A tracked robot has a welded, watertight hull that stands on four swinging track units. This part is one long side of the hull and carries two of them.

1. Positions are from mid-length and the floor. A 4 mm belly sheet ends on the inner face. Its middle line runs through (0, 243), (150, 243), (190, 72), (522, 72), (554, 186) and (554, 300), and is mirrored.
2. A top plate lies on the part at height 300.
3. Pivots stand at ±465, height 150. Each has a 130 mm spigot that passes through.
4. From each pivot, two M8 screws at ±58, 58 below, end in this part. Four M8 screws at ±54, 52.2 and 104.2 above, pass through. So does an 8 mm stem, 78.2 above.
5. Each pivot brings 600 N m about its axis, and 1.7 kN upward, 135 mm outside the part.
6. Nothing hangs below height 50.
7. It stands in water. We need 12 a year.

The side must weld to thin sheet, resist water and hold two pivots in line. I cut it by laser from 10 mm 5052-H32 plate, which suits both the welding and the water.

Ten millimetres gives the M8 screws 10 mm of thread. If six screws share the 600 N m equally, at radii that add up to 549 mm, each carries 1.1 kN.

The outline is 1,124 mm long and runs from height 62 to 300. It follows the belly and stands 8 mm below the sheet's underside at the floor and the arch. That ledge takes a fillet weld. Toward both ends of the hull the upright edges stand at ±552, which leaves a ledge of about 6 mm at height 150. At ±545 the sheet would stand 0.3 mm past the part's edge there, and the weld would have no seat. The arch leaves room for obstacles between the track units.

Below each pivot bore, 23 mm of plate remains. The bores are 130.2 mm, so the spigot enters freely. They are milled and the screw holes drilled after welding, because the heat would move them. At each pivot, the lower screw hole nearer the hull's end overlaps the end of the belly sheet by 1.6 mm. Drill and tap cut into the sheet there as they run out; 2.4 mm of its thickness stays whole, and the outside weld alone keeps the water out.

The part in OpenSCAD (millimetres):

```openscad
// Hull side.

$fn = 96;

CLEAR_8 = 9;  // clearance hole
WIDE_SLIP = 0.2;
eps = 0.01;

PIVOT_X = 465;  // swing axes, from the middle and above the floor
PIVOT_Z = 150;
HULL_END = 558;
HULL_TOP = 300;
HULL_IN = 128;  // faces of a side plate, from the middle
HULL_OUT = 138;
PAN_ARCH = 243;
SPIGOT = 130;
WORM_RISE = 78.2;  // worm above the pivot
HOUSING_SCREWS = grid(both(58), [-58]);
BRACKET_SCREWS = grid(both(54), both(26, WORM_RISE));
GREASE_WAY = [0, WORM_RISE];

// The edge stands about 6 or more outside the belly sheet, whose weld sits on that ledge
half = [  // x, y, corner radius
    [HULL_END + 4, HULL_TOP, 0],
    [HULL_END + 4, 182, 10],
    [PIVOT_X + 87, 150, 20],
    [PIVOT_X + 87, 62, 16],
    [182, 62, 20],
    [143, PAN_ARCH - 10, 30]
];
thickness = HULL_OUT - HULL_IN;

function grid(xs, ys) = [for (x = xs, y = ys) [x, y]];

function both(size, middle = 0) = [middle - size, middle + size];

function unit(v) = v / norm(v);

// Points of the arc that rounds corner p between its neighbours a and b
function corner(a, p, b, r) =
    r == 0 ? [p] :
    let (
        u = unit(a - p),
        v = unit(b - p),
        h = acos(u * v) / 2,
        centre = p + unit(u + v) * r / sin(h),
        start = p + u * r / tan(h) - centre,
        from = atan2(start.y, start.x),
        turn = sign(cross(p - a, b - p)) * (180 - 2 * h),
        steps = ceil($fn * abs(turn) / 360)
    )
    [for (i = [0:steps]) centre + r * [cos(from + turn * i / steps), sin(from + turn * i / steps)]];

// A polygon through [x, y, corner radius]
module outline(corners) {
    n = len(corners);
    xy = [for (c = corners) [c[0], c[1]]];
    polygon([
        for (i = [0:n - 1])
            each corner(xy[(i + n - 1) % n], xy[i], xy[(i + 1) % n], corners[i][2])
    ]);
}

module drill(points, diameter) {
    for (p = points)
        translate([p.x, p.y, -eps])
            cylinder(d = diameter, h = thickness + 2 * eps);
}

difference() {
    linear_extrude(thickness)
        outline(concat(
            half,
            [for (i = [len(half) - 1:-1:0]) [-half[i][0], half[i][1], half[i][2]]]
        ));

    for (x = both(PIVOT_X))
        translate([x, PIVOT_Z, 0]) {
            drill([[0, 0]], SPIGOT + WIDE_SLIP, $fn = 192);
            drill(HOUSING_SCREWS, 8);
            drill(concat(BRACKET_SCREWS, [GREASE_WAY]), CLEAR_8);
        }
}
```
